This is the front half of a toy robot's head and neck. From the floor under the neck axis (x sideways, z up, w forward), the rear half meets it at w 0, 86 mm wide from z 316 to 384, with a 34 mm crest up to 391. Four 2.6 mm screws come from behind at x ±24, z 374 and x ±25, z 326, in tubes of 5.5 mm bore ending at w 11.2. A 67 × 44 mm visor, centred at z 346.5, begins at w 25.2; a 64 × 41 mm light frame, screwed to it, lies behind w 24. Ears of 30 mm with 33 mm flanges begin at x ±36, z 348. The neck turns ±30° in a 20.2 mm chest collar between z 314 and 316. A 6 × 2.7 mm microphone hears forward; eight 0.8 mm wires climb the neck. 60,000 a year.

Everything meets in one plane, so the shell can be an ABS moulding that opens straight forward and back, with 2 mm walls. Half the neck is moulded on: 20 mm outside and 15 mm inside for the wires. Its 25 mm flange at z 311.5 to 313.5 hooks under the collar with 0.5 mm to spare.

The face is cut to a 1.2 mm ledge. The visor lies on its front and the light frame behind it, so the screws between those two clamp the ledge and the face needs no screws of its own. The opening is 61.2 × 38.2 mm, which leaves the visor 2.9 mm of support at its sides.

Four 5.4 mm bosses start at w 10 and enter the rear tubes by 1.2 mm, which locates the halves. The seam is stepped as well. A round pocket in the crest holds the microphone behind a 4.4 × 1.6 mm slot. An 8 mm wide shelf above the neck gives the wires a place to be tied, so a pull doesn't reach their solder joints.

The model, in CadQuery:

```python
"""Head front."""

import math
import cadquery as cq

WALL = 2.0
DRAFT = 1.0
LINE_WIDTH, LINE_DEPTH = 0.7, 0.5  # panel lines
PIN_DRAFT, POST_DRAFT = 0.6, 0.9  # of bores and ribs; of bosses and wells
PILOT_D = 2.05
PILOT_DEEP = 18
BOSS_D = 5.4
LIP, LIP_IN, LIP_PLAY = 1.2, 1.03, 0.08  # the stepped lip in a seam: height, depth under the skin, clearance
NECK_Z = 316
FACE_ROWS = [(-6, -43.2, 43.2, 316.1, 384.2, 3.2), (0, -43, 43, 316.3, 384, 3.2), (10, -42.5, 42.5, 316.8, 382.5, 3.3), (18, -41, 41, 318.3, 378.5, 3.6),
             (23.5, -38.5, 38.5, 320.3, 374, 4.4), (26, -36.2, 36.2, 322, 371, 5.1)]
CREST_TOP = 391
CREST_FRONT_ROWS = [(-7, -17.3, 17.3, 362, 391.2, 4), (0, -17, 17, 363, CREST_TOP, 4), (12, -16, 16, 367, 389.5, 4), (20, -14, 14, 371, 386, 4.4), (27, -11.5, 11.5, 374, 381.5, 5)]
FACE_W, LEDGE_W = 26, 25.2
VISOR_Z = 346.5
VISOR_SIZE = (67, 44, 6.5)
FACE_OUTLINE = [(20, 326, 2), (32, 338, 2), (32, 367, 8)]  # half of the light frame's outline
EAR_Z = 348
EAR_D = 30
EAR_ROOT = 36
AERIAL_ROWS = [(360, -45.3, -39.2, 7.5, 3, 3), (366, -45.2, -39.2, 7.5, 3, 3), (370, -45, -39.4, 7.2, 3, 3), (373, -44.9, -41, 6.4, 3, 3), (378, -44.8, -41.8, 4.6, 3, 3), (379, -44.3, -42.4, 3.4, 3, 3)]
BROW = [(12.5, 372.3), (19, 374.8), (24, 379.5)]  # a crease on each side of the crest
MIC, MIC_W = (0, 378), 22.5
HEAD_SCREWS, HEAD_MEET = [(24, 374), (-24, 374), (25, 326), (-25, 326)], 10  # their bosses meet so far in front of the seam
NECK_D, NECK_BORE, NECK_FLANGE_D, NECK_FLANGE_Z = 20, 15, 25, (311.5, 313.5)
SHELF = (8, 1.4)
SHELF_Z = 323.4
TIE_W = 7
ELECTRET_MIC_D = 6  # diameter of the can
ELECTRET_MIC_FELT = 4.4  # diameter of the dust cloth


def tan(degrees):
    return math.tan(math.radians(degrees))


def at(u, v, w=0.0):
    """u and v lie in the parting plane, w rises along the pull of the mould."""
    return cq.Vector(u, -w, v)


def symmetric(points):
    """A closed outline from its half at positive u."""
    return [*points, *((-p[0], *p[1:]) for p in points[::-1] if p[0])]


def pad(u, v, wide, high, r=0.0):
    a, b = wide / 2, high / 2
    return [(u - a, v - b, r), (u + a, v - b, r), (u + a, v + b, r), (u - a, v + b, r)]


def stations(rows, inward, inset, step):
    """Evenly spaced rows on smooth curves through the given ones, moved in by inset. inward: the sign that shrinks each size."""
    sizes = range(1, len(inward) + 1)

    def gap(a, b):
        return math.hypot(b[0] - a[0], max(abs(b[i] - a[i]) for i in sizes))

    spans = [gap(a, b) for a, b in zip(rows, rows[1:])]
    rates = [[(q - p) / h for p, q in zip(a, b)] for a, b, h in zip(rows, rows[1:], spans)]
    slopes = [rates[0], *([2 * p * q / (p + q) if p * q > 0 else 0 for p, q in zip(a, b)] for a, b in zip(rates, rates[1:])), rates[-1]]
    fine = []
    for k, h in enumerate(spans):
        count = math.ceil(4 * h)
        for t in (j / count for j in range(count)):
            fine.append([(1 + 2 * t) * (1 - t) ** 2 * a + t * (1 - t) ** 2 * h * p + t * t * (3 - 2 * t) * b + t * t * (t - 1) * h * q
                         for a, b, p, q in zip(rows[k], rows[k + 1], slopes[k], slopes[k + 1])])
    fine.append(list(rows[-1]))
    if inset:
        def moved(w):
            near = [(r, math.sqrt(inset ** 2 - (r[0] - w) ** 2)) for r in fine if abs(r[0] - w) < inset]
            return [w, *(s * max(s * r[i] + reach for r, reach in near) for i, s in zip(sizes, inward)),
                    *min(fine, key=lambda r: abs(r[0] - w))[len(inward) + 1:]]
        first, last = rows[0][0] + inset, rows[-1][0] - inset
        fine = [moved(first + (last - first) * (1 - math.cos(math.pi * k / 160)) / 2) for k in range(161)]
    run = [0]
    for a, b in zip(fine, fine[1:]):
        run.append(run[-1] + gap(a, b))
    count, out = min(max(round(run[-1] / step), 5), 30), []
    for j in range(count + 1):
        s = run[-1] * j / count
        k = max(i for i in range(len(run) - 1) if run[i] <= s + 1e-9)
        out.append([a + (b - a) * (s - run[k]) / (run[k + 1] - run[k]) for a, b in zip(fine[k], fine[k + 1])])
    return out


def fullness(n):
    """Length of a quarter curve's handles: n = 2 gives an ellipse, n = 5 a square with round corners."""
    return (0.5 ** (1 / n) - 0.5) / 0.375


def arch(p):
    """A smooth curve of two cubic halves, shaped by six poles."""
    return cq.Edge.makeSpline(
        [p[0], (p[2] + p[3]) * 0.5, p[5]],
        tangents=[(p[1] - p[0]) * 3, (p[3] - p[2]) * 1.5, (p[5] - p[4]) * 3],
        parameters=[0.0, 1.0, 2.0],
        scale=False,
    )


def outline(points, w, inset=0.0):
    """A convex, anticlockwise polygon (u, v, corner radius) at height w, moved in by inset."""
    spots = [complex(*p[:2]) for p in points]
    corners = []
    for k, p in enumerate(spots):
        a, b = p - spots[k - 1], spots[(k + 1) % len(spots)] - p
        a, b = a / abs(a), b / abs(b)
        cosine = abs(a + b) / 2  # of half the bend
        tip = p + 1j * (a + b) / abs(a + b) * inset / cosine
        r = points[k][2] - inset if points[k][2] else 0
        leg = r * abs(b - a) / abs(a + b)
        middle = tip + (b - a) / abs(b - a) * r * (1 / cosine - 1)
        corners.append([at(q.real, q.imag, w) for q in (tip - a * leg, middle, tip + b * leg)])
    edges = []
    for (a, m, b), after in zip(corners, corners[1:] + corners[:1]):
        if (a - b).Length > 1e-6:
            edges.append(cq.Edge.makeThreePointArc(a, m, b))
        edges.append(cq.Edge.makeLine(b, after[0]))
    return cq.Wire.assembleEdges(edges)


def prism(points, w0, w1, draft=DRAFT, inset=0.0):
    """A drafted extrusion: the outline holds at w0 and shrinks toward w1 (it grows, with a negative draft)."""
    return cq.Solid.makeLoft([outline(points, w0, inset), outline(points, w1, inset + tan(draft) * (w1 - w0))], True)


def post(spot, d, w0, w1, draft=PIN_DRAFT):
    """A round post: d holds at w0."""
    return cq.Solid.makeCone(d / 2, d / 2 - tan(draft) * (w1 - w0), w1 - w0, at(*spot, w0), cq.Vector(0, -1, 0))


def barrel(a, b, d):
    """A cylinder from a to b whose axis lies in the parting plane."""
    way = at(*b) - at(*a)
    return cq.Workplane(cq.Plane(at(*a), (0, 1, 0), way)).circle(d / 2).extrude(way.Length)


def band(points, wide=LINE_WIDTH, w0=-3.0, w1=60.0, aside=0.0):
    """A narrow wall along a smooth curve through the points, to cut a panel line with; it may lie aside to the left."""
    curve = cq.Edge.makeSpline([cq.Vector(*p) for p in points])
    count = 3 * len(points)
    rails = []
    for reach in (aside + wide / 2, aside - wide / 2):
        rail = []
        for k in range(count + 1):
            p, t = curve.positionAt(k / count), curve.tangentAt(k / count)
            rail.append((p.x - t.y * reach, p.y + t.x * reach))
        rails.append(rail)
    left, right = rails
    return (
        cq.Workplane("XZ", origin=(0, -w0, 0))
        .spline(left)
        .lineTo(*right[-1])
        .spline(right[-2::-1], includeCurrent=True)
        .close()
        .extrude(w1 - w0)
    )


def limb(rows, step=6.0):
    """Half of a sculpted body along v, through rows (v, u0, u1, height, n at u0, n at u1); it reaches a little past the parting."""
    rows, wires, low = stations(rows, (1, -1, -1), 0, step), [], -1.0
    for j, (v, u0, u1, high, n0, n1) in enumerate(rows):
        a, b = rows[max(j - 1, 0)], rows[min(j + 1, len(rows) - 1)]
        lean = tan(DRAFT) * min(math.hypot(1, max(abs(b[1] - a[1]), abs(b[2] - a[2])) / (b[0] - a[0])), 3)
        flanks = []
        for u, k, way in ((u0, fullness(n0), 1), (u1, fullness(n1), -1)):
            top = low + k * (high - low)
            shoulder = u + way * lean * top
            flanks.append([(u + way * lean * low, low), (shoulder, top), (shoulder + (1 - k) * ((u0 + u1) / 2 - shoulder), high)])
        slant = tan(DRAFT) * (1 - 2 * j / (len(rows) - 1))  # draft on the two end faces
        poles = [at(u, v + slant * w, w) for u, w in flanks[0] + flanks[1][::-1]]
        wires.append(cq.Wire.assembleEdges([arch(poles), cq.Edge.makeLine(poles[-1], poles[0])]))
    return cq.Solid.makeLoft(wires)


def cup(rows, inset=0.0, step=4.0):
    """A sculpted body along the pull, through rows (w, u0, u1, v0, v1, n)."""
    wires = []
    for w, u0, u1, v0, v1, n in stations(rows, (1, -1, 1, -1), inset, step):
        u, v, a, b, k = (u0 + u1) / 2, (v0 + v1) / 2, (u1 - u0) / 2, (v1 - v0) / 2, fullness(n)
        poles = [(1, 0), (1, k), (k, 1), (-k, 1), (-1, k), (-1, 0)]
        wires.append(cq.Wire.assembleEdges([arch([at(u + s * a * p, v + s * b * q, w) for p, q in poles]) for s in (1, -1)]))
    return cq.Solid.makeLoft(wires)


def boss(spot, meet):
    """A boss that a tapping screw cuts into, from the height meet up."""
    pilot = post(spot, PILOT_D, meet - 0.01, meet + PILOT_DEEP)
    return post(spot, BOSS_D, meet, 45, -POST_DRAFT).cut(pilot)


def head_form(inset=0.0):
    return cup(FACE_ROWS, inset).fuse(cup(CREST_FRONT_ROWS, inset))


def head_seams():
    """Runs of the seam between neck, ears and crest."""
    _, _, x, z0, z1, n = FACE_ROWS[1]
    k = fullness(n)
    quarter = cq.Edge.makeBezier([cq.Vector(*p) for p in ((1, 0), (1, k), (k, 1), (0, 1))])
    spots = [quarter.positionAt(t / 100) for t in range(35, 75, 6)]
    return [[(s * x * p.x, (z0 + z1 + up * (z1 - z0) * p.y) / 2) for p in spots[::s * up]] for s in (1, -1) for up in (1, -1)]


# skin, hollow neck and ear seats
flange_z0, flange_z1 = NECK_FLANGE_Z
flange = barrel((0, flange_z0 - 0.5), (0, flange_z1 + 0.5), NECK_FLANGE_D).intersect(
    prism(pad(0, (flange_z0 + flange_z1) / 2, 2 * NECK_FLANGE_D, flange_z1 - flange_z0), -0.5, NECK_FLANGE_D, PIN_DRAFT)
)
shell = (
    cq.Workplane(obj=head_form())
    .union(barrel((0, flange_z0 + 1), (0, NECK_Z + 3), NECK_D))
    .union(flange)
    .union(limb(AERIAL_ROWS, step=1.5))
    .cut(head_form(WALL))
    .cut(cq.Workplane("XZ").rect(1000, 1000).extrude(-200))
    .cut(barrel((0, flange_z0 - 2), (0, NECK_Z + 6), NECK_BORE))
)
for s in (1, -1):
    shell = shell.cut(barrel((s * (EAR_ROOT + 0.5), EAR_Z), (s * 48, EAR_Z), EAR_D + 0.4))

# the steps that take the other half's lips
for run in head_seams():
    shell = shell.cut(band(run, WALL - 0.5, -0.5, LIP + 0.15, LIP_IN - LIP_PLAY + (WALL - 0.5) / 2))

# bosses and ribs, trimmed where they run into the wall
pocket = post(MIC, ELECTRET_MIC_D + 2.5, MIC_W - 3.2, 30, -POST_DRAFT)
shelf = prism(pad(0, SHELF_Z, *SHELF), TIE_W - 0.5, 45, -PIN_DRAFT)
features = cq.Workplane(obj=pocket).union(shelf)
for spot in HEAD_SCREWS:
    features = features.union(boss(spot, HEAD_MEET))
shell = shell.union(features.intersect(head_form(WALL / 2)))

shell = (
    shell
    .cut(prism(pad(0, VISOR_Z, *VISOR_SIZE), LEDGE_W, 30, -DRAFT, -0.15))  # the visor's seat
    .cut(prism(symmetric(FACE_OUTLINE), FACE_W - WALL - 0.3, 30, -DRAFT, 1.4))
    .cut(cq.Workplane("XZ", origin=at(*MIC, MIC_W - 4).toTuple()).circle((ELECTRET_MIC_D + 0.1) / 2).extrude(4))
    .cut(cq.Workplane("XZ", origin=at(*MIC, MIC_W - 1).toTuple()).circle((ELECTRET_MIC_FELT + 0.3) / 2).extrude(3))
    .cut(prism(pad(*MIC, 4.4, 1.6, 0.7), MIC_W + 1, 30, -DRAFT))  # sound slot
)

# panel lines
crest_core = cup(CREST_FRONT_ROWS, LINE_DEPTH)
for z in (383, 385.2, 387.2):
    shell = shell.cut(cq.Workplane(obj=prism(pad(0, z, 14, 0.6), 8, 60, -PIN_DRAFT)).cut(crest_core))
head_core = head_form(LINE_DEPTH)
for s in (1, -1):
    shell = shell.cut(band([(s * x, z) for x, z in BROW], w0=9).cut(head_core))

result = shell
```
